Four places in the robot need the same plain bearing, so at 100 robots we use 400 a year.

In each, the bearing and a stainless steel journal of 3.9 mm turn against each other, at most 35° at 180°/s. The housings are printed plastic with a seat reamed to 6 mm; the shortest is 3.5 mm long. The bearing must not turn or creep out of the seat. It also has to take light end thrust from the neighbouring part, which leaves at least 1.2 mm from the housing's face and needs some end play. The narrowest face has room for 8.6 mm across.

The worst radial load is 24 N, when a servo stalls. Nobody will oil it. Play matters, because a 92 mm arm hangs on two of these.

Acetal runs dry on steel, and the load is light for it: 24 / (3.9 × 4.5) = 1.4 MPa on the full length.

The sleeve is 3.5 mm long, to suit the shortest seat, and 6.08 mm across, so a 0.08 mm press holds it. Pressing in closes the 4 mm bore by about 0.04 mm. That leaves some 0.06 mm of play on the journal, which is free running without much rock at the arm's tip.

An 8 × 1 mm flange takes the thrust, sets the depth when the bush is pressed in, and leaves 0.2 mm of end play in the tightest place. A 0.3 mm chamfer starts the sleeve in its seat.

Turning from rod makes the sleeve, flange face and bore in one chucking, so they are concentric. Only the flange's outer face needs a second set-up.

CAD program (build123d, mm):

```python
"""Bush. Flanged bush; z = 0 is the underside of the flange"""

from build123d import *

BUSH_BORE, BUSH_SEAT, BUSH_L, FLANGE_D, FLANGE_T, BUSH_TIGHT = 4, 6, 3.5, 8, 1, 0.08
BUSH_CHAMFER = 0.3
Z = Vector(0, 0, 1)
CUT = Mode.SUBTRACT
STANDING = (Align.CENTER, Align.CENTER, Align.MIN)


def facing(at, way, x_dir=None):
    """The place whose z axis starts at a point and runs the given way."""
    return Plane(origin=at, z_dir=way, x_dir=x_dir).location


def boss(at, way, d, length, mode=Mode.ADD):
    with Locations(facing(at, way)):
        Cylinder(d / 2, length, align=STANDING, mode=mode)


def bore(at, way, d, depth, lead_in=0):
    boss(at, way, d, depth, CUT)
    if lead_in:
        with Locations(facing(at, way)):
            Cone(d / 2 + lead_in, d / 2, lead_in, align=STANDING, mode=CUT)


def rim(part, axis, end):
    """The edges round a part's first (0) or last (-1) face along an axis."""
    return part.faces().sort_by(axis)[end].outer_wire().edges()


with BuildPart() as bush:
    boss((0, 0, 0), Z, FLANGE_D, FLANGE_T)
    boss((0, 0, 0), -Z, BUSH_SEAT + BUSH_TIGHT, BUSH_L)
    chamfer(rim(bush, Axis.Z, 0), BUSH_CHAMFER)
    bore((0, 0, FLANGE_T), -Z, BUSH_BORE, BUSH_L + FLANGE_T)

result = bush.part
```
